This piece carries two wheels of a hand-pushed measuring trolley over one rail, and ties them to the frame. Datum: rail top, rail centre line, midway between the wheels.

- Wheels 80 mm round and 40 wide, at ±220 along the rail, on 12 mm axles held at both ends, 40 up.
- Two frame tubes, 25 wide and 40 deep, meet its inboard side at ±97.5, centred 75 up. Two hollow legs stand on top at ±97.5 and must drain.
- Inboard, at each wheel: a roller block on four M5 screws, at ±38 along and 40 and 82 up. At +220, 68 up: an M10x1 parking plunger.
- Outboard, at each wheel: an axle cap on three M4 screws, on a 28 mm circle round the axle, one of them straight above it.
- Outboard: a sprung arm's pivot at 0 and its stop at −60, both M6, 88 up. Its measuring wheel's 20 mm hub, at −115 and 32 up, must lift 25. The arm's spring stands on the roof, round the head of an M5 screw at +38 and 23 outboard of the centre line.
- Carrying handles on top: M6, 135 apart, centred at ±192.
- 250 N per wheel; rain; 12 a year.

The wheels need support on both sides and a roof that takes the legs, so a channel lying open side down does both jobs in one piece. I saw 554 mm from 70 x 80 x 5 mm 6063 channel, which welds to the frame tubes. Inside it is 60 mm wide: 10 mm each side of a wheel for spacers.

The axle holes go through both walls and are reamed in line after welding, because welding moves them. The outboard wall has a notch 38 mm wide and 52 mm deep from its open edge, so the measuring wheel's hub can rise. With 250 N at a wheel, the bending beside the notch is about 250 x 120 = 30 N m, which gives some 4 MPa. The notch costs nothing that matters.

Two 8 mm holes in the roof drain the legs. They lie 16 mm inboard of the centre line, at ±97.5 mm, clear of the wheels. All other holes are drilled in one jig.

The part in build123d (millimetres):

```python
"""Wheel beam. A channel along x, lying on its back; -y is its outboard wall.

Drawn upside down: z = 0 is the roof's top, 104 above the rail top, and z runs down from there.
x = 0 is midway between the wheels, y = 0 the rail's centre line.
"""

import math
from collections import namedtuple
from build123d import *

PY = (0, 1, 0)
NY = (0, -1, 0)
NZ = (0, 0, -1)
DOWN = (Align.CENTER, Align.CENTER, Align.MAX)
SIDES = (-1, 1)


def sin(angle):
    return math.sin(math.radians(angle))


def cos(angle):
    return math.cos(math.radians(angle))


CLEAR = {3: 3.4, 4: 4.5, 5: 5.5, 6: 6.6, 8: 9}
CLINCH = {3: (4.2, 6.3, 1.5), 4: (5.4, 7.9, 2), 5: (6.4, 8.7, 2), 6: (8.75, 11, 4)}  # hole, body, height
Bearing = namedtuple("Bearing", "bore outside width ring")
B6001 = Bearing(12, 28, 8, 17.1)
DRAIN_D = 8
Plunger = namedtuple("Plunger", "m pitch pin travel thread flats hexagon knob knob_h")
SMALL_PLUNGER = Plunger(10, 1, 4.96, 5, 17, 13, 6, 21, 20)
GAUGE = 1067
RAIL_HEAD = 65
RAIL_X = (GAUGE + RAIL_HEAD) / 2
TUBE_W = 25
FRAME_Y = 110
TRUSS_Y = FRAME_Y - TUBE_W / 2
BEAM_L, BEAM_W, BEAM_H, BEAM_WALL, BEAM_TOP = 554, 70, 80, 5, 104
LEG_DRAIN_X = -550
HANDLE_SPAN = 135
BEAM_HANDLE_Y = 192
HANDLE_FEET = [s * HANDLE_SPAN / 2 for s in SIDES]
WHEEL_D = 80
WHEEL_Y = 220
AXLE_Z = WHEEL_D / 2
AXLE_CAP_PCD = 28
AXLE_CAP_SCREWS = [(AXLE_CAP_PCD / 2 * cos(a), AXLE_CAP_PCD / 2 * sin(a)) for a in (90, 210, 330)]
PARK_R = 28
BLOCK_SCREWS = [(s * 38, z) for s in SIDES for z in (AXLE_Z, 82)]
ODO_Y = 0
ODO_Z = 88
ODO_TAB_Y = 38
ODO_SEAT_X = 12
ODO_STOP_Y = -60
ODO_NOTCH, ODO_NOTCH_AT = 38, (-119, -31)


def facing(point, out, x_dir=None):
    return Plane(point, x_dir=x_dir, z_dir=out).location


def drill(out, points, d, depth):
    """Holes that enter at points, in a face that looks along out."""
    with Locations(*[facing(p, out) for p in points]):
        Cylinder(d / 2, depth, align=DOWN, mode=Mode.SUBTRACT)


def block(xs, ys, zs, mode=Mode.ADD):
    """A box between two x, two y and two z."""
    with Locations((sum(xs) / 2, sum(ys) / 2, sum(zs) / 2)):
        Box(*(abs(b - a) for a, b in (xs, ys, zs)), mode=mode)


def across(size):
    return (-size / 2, size / 2)


with BuildPart() as beam:
    block(across(BEAM_L), across(BEAM_W), (0, BEAM_H))
    block(across(BEAM_L), across(BEAM_W - 2 * BEAM_WALL), (BEAM_WALL, BEAM_H), Mode.SUBTRACT)
    drill(PY, [(s * WHEEL_Y, BEAM_W / 2, BEAM_TOP - AXLE_Z) for s in SIDES], B6001.bore, BEAM_W)
    drill(PY, [(s * WHEEL_Y + y, BEAM_W / 2, BEAM_TOP - z) for s in SIDES for y, z in BLOCK_SCREWS], CLINCH[5][0], BEAM_WALL)
    drill(NZ, [(s * BEAM_HANDLE_Y + u, 0, 0) for s in SIDES for u in HANDLE_FEET], CLEAR[6], BEAM_WALL)
    drill(NZ, [(s * TRUSS_Y, LEG_DRAIN_X + RAIL_X, 0) for s in SIDES], DRAIN_D, BEAM_WALL)
    drill(NY, [(s * WHEEL_Y + u, -BEAM_W / 2, BEAM_TOP - AXLE_Z - v) for s in SIDES for u, v in AXLE_CAP_SCREWS], 4, BEAM_WALL)
    drill(PY, [(WHEEL_Y, BEAM_W / 2, BEAM_TOP - AXLE_Z - PARK_R)], SMALL_PLUNGER.m, BEAM_WALL)  # for the parking pin
    # The odometer's spring pilot, pivot, stop and the notch for its wheel's hub
    drill(NZ, [(ODO_Y + ODO_TAB_Y, ODO_SEAT_X - BEAM_W / 2, 0)], 5, BEAM_WALL)
    drill(NY, [(ODO_Y + y, -BEAM_W / 2, BEAM_TOP - ODO_Z) for y in (0, ODO_STOP_Y)], 6.1, BEAM_WALL)
    with BuildSketch(Plane.XZ.offset(BEAM_W / 2)):
        with Locations((ODO_Y + ODO_NOTCH_AT[0], BEAM_H)):
            SlotCenterToCenter(2 * (BEAM_H - BEAM_TOP + ODO_Z + ODO_NOTCH_AT[1]), ODO_NOTCH, rotation=90)
    extrude(amount=-BEAM_WALL, mode=Mode.SUBTRACT)

result = beam.part
```
